This housing hangs at the end of a robot arm and carries the tool's drive; a rod keeps it level. Datum: wrist axis; x forward, y left, z up, mm.

- Arm ears end at y ±112. A Ø50 pin enters from each side, with an Ø112 flange and four M8 screws on Ø92.
- Levelling rod: eye 40 wide at x 441, z 345, centred at y 168. Its Ø40 pin needs two taper bearings 40 × 68 × 19 to the right of the rod, shut in by a cap with four M6 screws on Ø98. Pull 5 kN.
- Reducer below: axis x 250, face z −205, spigot Ø181.92, fourteen M8 screws on Ø204 (sixteen even places, less the two under the pinion).
- Motor: axis x 250, y −100, upright; face z −100, spigot Ø110, four M8 on Ø145. Its Ø56 pinion drives a Ø152 wheel at z −190 to −170, in grease.
- Over the wheel, on the reducer's axis: its ball bearing 60 × 78 × 10, then a seal 50 × 68 × 8 round the Ø50 tube that turns with the tool.
- Cables arrive between the ears. The tool's lines end in a service box at x 215 to 352, y 15 to 113, z −136 to 187, which two M6 screws at x 191, z −40 and 100 hold to the left wall.
- Payload 160 kg at 2 g; keep it light. 400 a year.

The housing hangs at the arm's far end, so it is cast in aluminium A356. Sand casting with a package of cores joins cheeks, gear room and horn in one piece, which is then machined.

Two cheeks with 40 mm long Ø50 bores straddle the arm, 3 mm clear of its ears. The left wall, 28 mm thick, rises to the horn, and a front wall leans against it so that the rod's pull does not bend it sideways. The horn's boss is 76 mm long and spreads the two bearings along the overhung pin.

The gear room is bored from the reducer's side: Ø160, 4 mm clear of the wheel. The pinion has its own Ø62 well, bored from the motor's face. With centres 100 mm apart the two overlap by 11 mm, just enough for the teeth to meet. Above the room 20 mm of floor remain. Besides the well, only the stepped bore for the wheel's bearing and the tube's seal, and an M10 × 1 grease inlet, go through it.

The part in CadQuery (millimetres):

```python
"""Wrist housing."""

import math
import cadquery as cq


def eye(u, v, r):
    """A circle that an outline wraps."""
    return u, v, r, "eye"


def polar(length, angle, about=(0, 0)):
    return about[0] + length * math.cos(math.radians(angle)), about[1] + length * math.sin(math.radians(angle))


def ring(d, count, start=0, about=(0, 0)):
    return [polar(d / 2, start + 360 * k / count, about) for k in range(count)]


def grid(a, b, about=(0, 0)):
    return [(about[0] + i * a / 2, about[1] + k * b / 2) for i, k in ((1, 1), (-1, 1), (-1, -1), (1, -1))]


def oblong(a, b, r, about=(0, 0)):
    return [(*corner, r) for corner in grid(a, b, about)]


TOOL_OFFSET = 250
HORN = polar(560, 38)  # the levelling rod's pin, from the wrist axis
TOP_ROD_Y = 168
LEAD_IN = 0.8
PITCH = {3: 0.5, 4: 0.7, 5: 0.8, 6: 1, 8: 1.25, 10: 1.5, 12: 1.75, 16: 2, 20: 2.5, 24: 3}
ZERO_PIN = 6  # a reamed hole on each side of every axis takes the gauge that sets its zero
GREASE_NIPPLE_D = 6  # thread, major diameter
GREASE_NIPPLE_DEEP = 5.5  # length of the thread
PIVOT_BEARING = (40, 68, 19, 14.5)  # ISO 355, 32008: bore, outside, width, width of the outer ring
PIN_COLLAR = 50
INTERFERENCE = 0.03  # of an outer ring in its seat, N7
SLIDING = 0.02  # play of an outer ring that floats in its seat, H7
PIVOT_SEAT = PIVOT_BEARING[1] - INTERFERENCE
PIVOT_SEAL = (PIN_COLLAR, 68, 8)
BOSS_WIDTH = 76
BOSS_SHOULDER = (29, 45)  # from the face toward the rod
BOSS_FEED = sum(BOSS_SHOULDER) / 2  # grease comes in between the bearings
ROD_EYE = 40
ROD_GAP = 2
LARGE_CAP_SCREWS = ring(98, 4, 45)
WRIST_PIN_SCREWS = ring(92, 4, 45)
WRIST_MOTOR = (145, 110, 8)  # circle, spigot, screw
WRIST_FORK = (115, 155)
WRIST_FACE = -205
WRIST_FLOOR = -145
WRIST_PAD = -100
WRIST_MODULE = 2
WRIST_TEETH = (74, 26)
TOOL_AXIS = (TOOL_OFFSET, 0)
WRIST_MOTOR_AT = (TOOL_OFFSET, -WRIST_MODULE * sum(WRIST_TEETH) / 2)
WRIST_CASE_SCREWS = [spot for spot in ring(204, 16, 11.25) if spot[1] > -95]
SERVICE_BOX = (215, 352, 15, WRIST_FORK[0] - 2, -136, 187)  # back, front, right, left, bottom, top
SERVICE_TAB = (36, -60, 120)  # length, bottom, top
SERVICE_TAB_SCREWS = [(SERVICE_BOX[0] - 24, -40), (SERVICE_BOX[0] - 24, 100)]


def point(axis, level, u=0, v=0):
    return {"X": (level, u, v), "Y": (u, level, v), "Z": (u, v, level)}[axis]


def across(axis, level):
    return cq.Workplane({"X": "YZ", "Y": "XZ", "Z": "XY"}[axis], origin=point(axis, level))


def on(axis, level, spots=((0, 0),), about=(0, 0)):
    """Points on a face that lies across the axis."""
    return [point(axis, level, u + about[0], v + about[1]) for u, v in spots]


def pilot(kind, d, depth, pitch):
    """Diameter and depth of the drill that goes before a tap or reamer."""
    if kind == "tap":
        return round(d - pitch + 0.01, 1), depth + 3 * pitch
    return round(d - 0.2, 1), depth


def bores(kind, places, way, d, depth):
    """Tools for machined holes, from their mouths along way.

    kind: drill, tap through; tap, ream (blind); sink (flat floor); seat (bored to size, with a lead-in)."""
    r = d / 2
    shape = [(0, 0), (r, 0), (r, depth), (0, depth)]
    if kind in ("tap", "ream"):
        drill, deep = pilot(kind, d, depth, PITCH[d])
        shape[3:] = [(drill / 2, depth)]
        if deep > depth:
            shape.append((drill / 2, deep))
        shape.append((0, deep + 0.3 * drill))
    if kind == "seat":
        shape[1:2] = [(r + LEAD_IN, 0), (r, LEAD_IN)]
    tool = cq.Workplane("XZ").polyline(shape).close().revolve(360, (0, 0, 0), (0, 1, 0)).val()
    return [tool.moved(cq.Plane(origin=at, normal=way).location) for at in places]


def outline(plane, corners):
    """A closed wire round corners (u, v, radius) and eyes."""
    pairs = lambda row: list(zip(row, [*row[1:], row[0]]))
    if sum(a[0] * b[1] - a[1] * b[0] for a, b in pairs(corners)) < -1e-6:
        corners = corners[::-1]
    is_eye = lambda c: len(c) == 4
    reach = lambda c: c[2] if is_eye(c) else 0
    normals = [math.degrees(math.atan2(b[1] - a[1], b[0] - a[0]) - math.acos((reach(a) - reach(b)) / math.dist(a[:2], b[:2]))) for a, b in pairs(corners)]
    arcs = []
    for k, corner in enumerate(corners):
        start, turn, centre, r = normals[k - 1], (normals[k] - normals[k - 1]) % 360, corner[:2], corner[2]
        if not is_eye(corner):
            turn, r = (turn, r) if turn < 180 else (turn - 360, -r)
            if r:
                centre = polar(-r / math.cos(math.radians(turn / 2)), start + turn / 2, centre)
        arcs.append([polar(r, start + part * turn, centre) if r else centre for part in (0, 0.5, 1)])
    wire = plane.moveTo(*arcs[-1][2])
    for first, middle, last in arcs:
        wire = wire.lineTo(*first)
        if first != last:
            wire = wire.threePointArc(middle, last)
    return wire.close()


def raised(axis, profile, length, edge=0):
    """Extrudes a profile along the axis; edge rounds the rims of its two ends, or of each as a pair."""
    body = profile.extrude(-length if axis == "Y" else length)  # the normal of XZ is -Y
    for end, r in zip("<>", edge if isinstance(edge, tuple) else (edge, edge)):
        if r:
            body = body.faces(end + axis).edges().fillet(r)
    return body


def slab(axis, corners, start, end, edge=0):
    """An outline from start to end along the axis."""
    return raised(axis, outline(across(axis, start), corners), end - start, edge)


def boss(axis, spot, r, start, end, edge=0):
    """A round slab."""
    return raised(axis, across(axis, start).moveTo(*spot).circle(r), end - start, edge)


def span(u0, u1, v0, v1, r=0):
    return [(u0, v0, r), (u1, v0, r), (u1, v1, r), (u0, v1, r)]


def pivot_holes(spot, mouth, cap_screws):
    """The boss of an overhung pin. mouth is the level of the face toward the rod."""
    back = mouth - BOSS_WIDTH
    return [
        *bores("seat", on("Y", mouth, [spot]), (0, -1, 0), PIVOT_SEAT, BOSS_SHOULDER[0]),
        *bores("seat", on("Y", back, [spot]), (0, 1, 0), PIVOT_SEAT, BOSS_WIDTH - BOSS_SHOULDER[1]),
        *bores("sink", on("Y", back, [spot]), (0, 1, 0), 60, BOSS_WIDTH - BOSS_SHOULDER[0] + 1),
        *bores("tap", on("Y", back, cap_screws, spot), (0, 1, 0), 6, 14),
    ]


def grease_holes(spot, y, r, angle, depth):
    """A nipple's thread and its feed, on the rim of a boss that lies along y."""
    places = on("Y", y, [polar(r + 0.5, angle, spot)])
    u, v = polar(-1, angle)
    return [*bores("tap", places, (u, 0, v), GREASE_NIPPLE_D, GREASE_NIPPLE_DEEP + 2), *bores("drill", places, (u, 0, v), 5, depth)]


def motor_holes(motor, level, spot):
    circle, spigot, screw = motor
    down = (0, 0, -1)
    return [
        *bores("seat", on("Z", level, [spot]), down, spigot + 0.03, 7),
        *bores("tap", on("Z", level, ring(circle, 4, 45), spot), down, screw, 20),
    ]


OFF_ROD = ROD_EYE / 2 + ROD_GAP
HORN_MOUTH = TOP_ROD_Y - OFF_ROD
WRIST_ZERO = (0, -95)
WRIST_ZERO_FACE = 387


def wrist_holes():
    up, down = (0, 0, 1), (0, 0, -1)
    holes = []
    for side in (-1, 1):
        face, way = side * WRIST_FORK[1], (0, -side, 0)
        holes += bores("seat", on("Y", face), way, PIN_COLLAR, WRIST_FORK[1] - WRIST_FORK[0])
        holes += bores("tap", on("Y", face, WRIST_PIN_SCREWS), way, 8, 18)
    holes += pivot_holes(HORN, HORN_MOUTH, LARGE_CAP_SCREWS)
    holes += grease_holes(HORN, HORN_MOUTH - BOSS_FEED, 62, 30, 35)
    holes += bores("ream", on("X", WRIST_ZERO_FACE, [WRIST_ZERO]), (-1, 0, 0), ZERO_PIN, 12)
    holes += bores("seat", on("Z", WRIST_FACE, [TOOL_AXIS]), up, 182, 11)
    holes += bores("sink", on("Z", WRIST_FACE, [TOOL_AXIS]), up, 160, 40)
    holes += bores("seat", on("Z", WRIST_FACE + 40, [TOOL_AXIS]), up, 78 + SLIDING, 11)
    holes += bores("seat", on("Z", WRIST_FACE + 51, [TOOL_AXIS]), up, PIVOT_SEAL[1], 14)
    holes += bores("tap", on("Z", WRIST_FACE, WRIST_CASE_SCREWS, TOOL_AXIS), up, 8, 20)
    holes += motor_holes(WRIST_MOTOR, WRIST_PAD, WRIST_MOTOR_AT)
    holes += bores("sink", on("Z", WRIST_PAD, [WRIST_MOTOR_AT]), down, 62, 92)
    holes += bores("tap", on("Y", SERVICE_BOX[3], SERVICE_TAB_SCREWS), (0, 1, 0), 6, 14)
    holes += bores("tap through", on("Z", WRIST_FLOOR, [(-64, -12)], TOOL_AXIS), down, 10, 20)
    return holes


def wrist_housing_casting():
    inner, outer, horn = WRIST_FORK[0], TOP_ROD_Y - OFF_ROD - 3, TOP_ROD_Y - OFF_ROD - BOSS_WIDTH
    under = [(10, -116, 16), (62, -128, 60), (125, -200, 12)]
    front = [(382, -200, 8), (382, 10, 80), (456, 120, 60), (452, 265, 100)]

    # left wall with the horn, and the front wall that leans on it
    housing = slab("Y", [eye(0, 0, 60), *under, *front, eye(*HORN, 56), (345, 295, 60), (70, 62, 40)], inner, outer, edge=6)
    front_wall = slab("Y", [(360, -190, 0), (381, -190, 0), (381, 10, 80), (455, 120, 60), (451, 320, 0), (428, 320, 0), (433, 126, 40), (360, 16, 100)], -125, inner + 10)
    front_view = slab("X", [(-118, -200, 0), (inner + 10, -200, 0), (inner + 10, 320, 0), (horn + 18, 320, 0), (horn + 18, 262, 60), (-100, -138, 20), (-118, -146, 0)], 300, 500)
    housing = housing.union(front_wall.intersect(front_view))
    sections = [
        (192, span(240, 440, inner - 1, inner + 10)),
        (282, span(345, 440, horn + 17, inner + 10)),
        (335, span(392, 440, horn + 17, inner + 10)),
    ]
    wires = [cq.Wire.makePolygon([(u, v, level) for u, v, r in corners], close=True) for level, corners in sections]
    housing = housing.union(cq.Workplane(obj=cq.Solid.makeLoft(wires, True)))
    housing = housing.union(boss("Y", HORN, 62, horn, horn + BOSS_WIDTH, edge=3))
    housing = housing.union(slab("Y", span(SERVICE_BOX[0] - SERVICE_TAB[0] - 4, SERVICE_BOX[0] + 6, *SERVICE_TAB[1:], 8), SERVICE_BOX[3], inner + 5))
    housing = housing.union(slab("X", span(64, 134, 134, 200, 12), 440, 460, edge=(0, 3)))
    housing = housing.union(boss("X", WRIST_ZERO, 12, WRIST_ZERO_FACE - 12, WRIST_ZERO_FACE, edge=(0, 2)))
    housing = housing.union(boss("X", (86, 180), 15, 450, 464, edge=(0, 2)))

    # right cheek, floor and motor pad
    housing = housing.union(slab("Y", [eye(0, 0, 60), *under, (215, -200, 8), (215, -146, 8), (115, -125, 90)], -outer - 6, -inner, edge=6))
    for side in (-1, 1):
        housing = housing.union(boss("Y", (0, 0), 66, *sorted(side * y for y in WRIST_FORK), edge=4))
    housing = housing.union(slab("Z", [(122, -140, 10), (190, -152, 40), (318, -152, 30), (383, -100, 30), (383, outer - 3, 8), (122, outer - 3, 8)], -201, WRIST_FLOOR, edge=4))
    housing = housing.union(boss("Z", TOOL_AXIS, 118, WRIST_FACE, -190))
    housing = housing.union(boss("Z", TOOL_AXIS, 46, -150, -140))
    housing = housing.union(slab("Z", oblong(136, 136, 22, WRIST_MOTOR_AT), -158, WRIST_PAD, edge=(8, 0)))
    return housing.union(slab("Y", oblong(30, 34, 4, (TOOL_OFFSET, -123)), -172, -164, edge=(2, 0)))  # pad on its flank


result = wrist_housing_casting().cut(cq.Workplane().newObject(wrist_holes()))
```
